- A folding mast on a survey boat is locked upright by one pin. This part ties the mast to that pin.
- Datum: the mast's pivot axis; forward and up are positive.
- The mast is a rectangular tube, 50.8 mm wide with corners of 5 mm radius, leaning 21° aft. Its front face is 14.7 mm behind the datum at the ledge's height.
- A fixed ledge, 9.53 mm thick, has its top 144.5 mm above the datum. The 10 mm ball lock pin passes down through it 28 mm ahead of the datum. The pin's grip is 20 mm.
- If the gas struts fail, the mast pulls aft with 44 N m. Allow three times that in waves, about 890 N at the pin.
- The part swings up and aft with the mast. Spray and salt; six a year.

A short flat plate from the mast's front face over the ledge is enough. It is laser cut from 6.35 mm 5052-H32 and welded to the mast.

The pin's grip sets the thickness: 6.35 mm, a 1 mm gap and the 9.53 mm ledge add up to 16.9 mm of the 20 mm. The gap lets the tongue settle over the ledge without rubbing.

At 40.8 mm wide it covers the flat of the tube between its corner rounds. Its end is cut square, and since the mast leans away, a vee of 2.4 mm opens at the top for the weld.

The plate is 66 mm long, which leaves 17.8 mm ahead of the hole. 890 N on 10 x 6.35 mm is 14 MPa of bearing. The 10.3 mm hole is drilled through tongue and ledge together after welding, so weld pull can't misalign them.

CAD program (CadQuery, mm):

```python
"""Mast tongue. y runs forward, with the pivot axis at y = 1267; z runs up from the tongue's underside, which lies 145.5 above that axis."""

from math import cos, radians, tan
import cadquery as cq


def cosd(a):
    return cos(radians(a))


def tand(a):
    return tan(radians(a))


THICK = 6.35
LUG_T = 9.53
PIVOT_Y = 1267
PIVOT_Z = 1350
RAKE = 21
MAST_W = 50.8
MAST_D = 76.2
MAST_R = 5
LEDGE_Z = 1485
LOCK_Y = 1295
LOCK_D = 10


def mast_y(z, face=0):
    """The mast's middle at a height, or its front (1) or aft (-1) face."""
    return PIVOT_Y - (z - PIVOT_Z) * tand(RAKE) + face * MAST_D / 2 / cosd(RAKE)


TONGUE_Z = LEDGE_Z + LUG_T + 1
TONGUE_Y = mast_y(TONGUE_Z, 1)

result = (
    cq.Workplane("XY")
    .moveTo(0, TONGUE_Y + 33)
    .rect(MAST_W - 2 * MAST_R, 66)
    .extrude(THICK)
    .edges("|Z")
    .fillet(2)
    .moveTo(0, LOCK_Y)
    .circle((LOCK_D + 0.3) / 2)
    .cutThruAll()
)
```
